Closes the flank of a drone's body, where a removable wing butts against it.

1. Origin at the aircraft's centre, x forward, z up. The space between the skins runs from about x = -494 to 371. It reaches from z = -24 to 34 at x = 0, and up to 31 at x = 300 and 23 at x = -450. Depth available is 3 mm.
2. Wing interfaces, all at z = 14: a 22 mm sleeve at x = 0; an 8 mm incidence pin at x = -300; a 16 x 8 mm connector at x = -110, in a soft collar 4 mm thick all round.
3. The wing's root covers x = -488 to 285, and at least z = 2 to 25 between x = -255 and 215.
4. Landing-gear blocks are bonded to the inner face at 23.5 to 78 mm fore and aft of the origin, up to z = 3.
5. Wing lift reaches 98 N at 3 g.
6. 80 a year; the outer face is seen when the wing is off.

The rib ties both skins together and locates the wing, so it fills the whole section in one flat piece. I laser-cut it from 3 mm birch plywood and paint it, because it shows with the wing off.

The sleeve and pin holes have 0.2 mm of play on diameter. The pin alone sets the wing's angle, 300 mm behind the sleeve, where play turns into little rotation. The connector's opening is 24.3 x 16.3 mm, so its soft collar fits whole and the connector can float.

Two windows save weight, at x = -255 to -135 and 85 to 215, from z = 2 to 25. Both lie behind the wing's root, so they are covered in flight. The front one starts 7 mm ahead of the landing-gear block. The zone around sleeve and blocks stays solid, since wing lift and landing loads both enter there. Corners are rounded at 10 mm against cracks.

CAD program (CadQuery, mm):

```python
"""Side rib, laid flat: its x and y are the brief's x and z, and its thickness runs along z. The body that it is cut from keeps the brief's axes, with y sideways."""

import math
import cadquery as cq

PLY = 3
GLUE = 0.15
SIDE, BELLY = 445, -26
SKIN = 0.7
DRAFT = 3
LAP_GAP = 0.2
LIP, HEEL = 21, 20  # edge radii, above and below
PLAN = [(762, 0, 36), (632, 82, 150), (558, 104, 30), (366, 460, 50), (-492, 460, 50), (-566, 290, 90), (-570, 170, 45), (-470, 0, 25)]  # x, y, corner radius
TAIL_DECK = 200  # half width of the raised deck over the cruise fans
CROWN = [  # x, height at the sides, rise of the spine, width of the spine, rise of the tail deck
    (-600, 22, 0, 70, 8), (-525, 23, 0, 70, 15), (-450, 25, 0, 70, 16), (-375, 28, 4, 70, 2), (-300, 31, 8, 70, 0),
    (-225, 33, 11, 70, 0), (-150, 35, 15, 72, 0), (-75, 36, 16, 78, 0), (0, 36, 16, 82, 0), (75, 36, 16, 78, 0),
    (150, 36, 16, 72, 0), (225, 35, 16, 72, 0), (300, 33, 16, 78, 0), (375, 30, 15, 88, 0), (450, 27, 12, 90, 0),
    (525, 25, 9, 85, 0), (600, 24, 5, 80, 0), (675, 23, 1, 80, 0), (750, 22, 0, 80, 0)]
SLEEVE_D = 22
PIN_X, PIN_D, PLUG_X, PLUG = -300, 8, -110, (16, 8)
COLLAR = 4
WING_Z = 14


def rounded(points):
    """A polygon whose corners (x, y, radius) are rounded."""
    face = cq.Face.makeFromWires(cq.Wire.makePolygon([cq.Vector(x, y, 0) for x, y, _ in points], close=True))
    for x, y, radius in points:
        corner = min(face.Vertices(), key=lambda v: (v.Center() - cq.Vector(x, y, 0)).Length)
        face = face.fillet2D(radius, [corner])
    return face.outerWire()


def both_sides(half):
    return half + [(x, -y, radius) for x, y, radius in reversed(half) if y]


def taper(height):
    return height * math.tan(math.radians(DRAFT))


def crown(sunk):
    """All that lies under the body's upper surface."""
    sections = []
    for x, base, spine, width, deck in CROWN:
        top = [(y, base + spine * math.exp(-(y / width) ** 2) + deck / (1 + (y / TAIL_DECK) ** 16) - sunk) for y in range(-480, 481, 24)]
        section = (
            cq.Workplane("YZ", origin=(x, 0, 0))
            .spline(top, parameters=list(range(len(top))))
            .lineTo(480, -40)
            .lineTo(-480, -40)
            .close()
        )
        sections.append(section.val())
    return cq.Workplane(obj=cq.Solid.makeLoft(sections))


def hull(way, sunk, inset, past):
    """The body over (1) or under (-1) the parting: sunk at its face, inset at its walls, running past the parting."""
    high = 70 if way > 0 else -BELLY - sunk
    outline = rounded(both_sides(PLAN)).offset2D(taper(past) - inset)[0]
    body = (
        cq.Workplane("XY")
        .add(outline)
        .toPending()
        .extrude(past + high, taper=DRAFT)
        .translate((0, 0, -past))
    )
    if way > 0:
        body = body.intersect(crown(sunk))
    body = body.faces(">Z").edges().fillet((LIP if way > 0 else HEEL) - sunk)
    return body if way > 0 else body.mirror("XY")


def station(side):
    """The outline of the room between the shells at this y, laid flat; it steps in over the lower shell's rim."""
    sheet = cq.Face.makePlane(2000, 2000)
    upper, lower = [
        sheet.intersect(room.rotate((0, 0, 0), (1, 0, 0), -90).translate((0, 0, side)).val())
        for room in (hull(1, SKIN + GLUE, SKIN + GLUE, -0.3), hull(-1, SKIN, 2 * SKIN + LAP_GAP + GLUE, 1))
    ]
    edges = upper.fuse(lower).clean().Edges()
    return cq.Wire.assembleEdges(
        [cq.Edge.makeLine(e.startPoint(), e.endPoint()) if e.geomType() == "HYPERBOLA" else e for e in edges]  # drafted corners cut as lines
    )


rib = cq.Workplane("XY").add(station(SIDE)).toPending().extrude(PLY)

# Openings for the sleeve, the incidence pin and the connector with its collar
openings = (
    cq.Workplane("XY")
    .moveTo(0, WING_Z).circle(SLEEVE_D / 2 + 0.1)
    .moveTo(PIN_X, WING_Z).circle(PIN_D / 2 + 0.1)
    .moveTo(PLUG_X, WING_Z).rect(*[size + 2 * (COLLAR + GLUE) for size in PLUG])
    .extrude(PLY)
)
rib = rib.cut(openings)

for x0, x1 in ((-255, -135), (85, 215)):  # these lie behind the wing root
    window = (
        cq.Workplane("XY")
        .box(x1 - x0, 25 - 2, PLY, centered=False)
        .edges("|Z")
        .fillet(10)
        .translate((x0, 2, 0))
    )
    rib = rib.cut(window)

result = rib
```
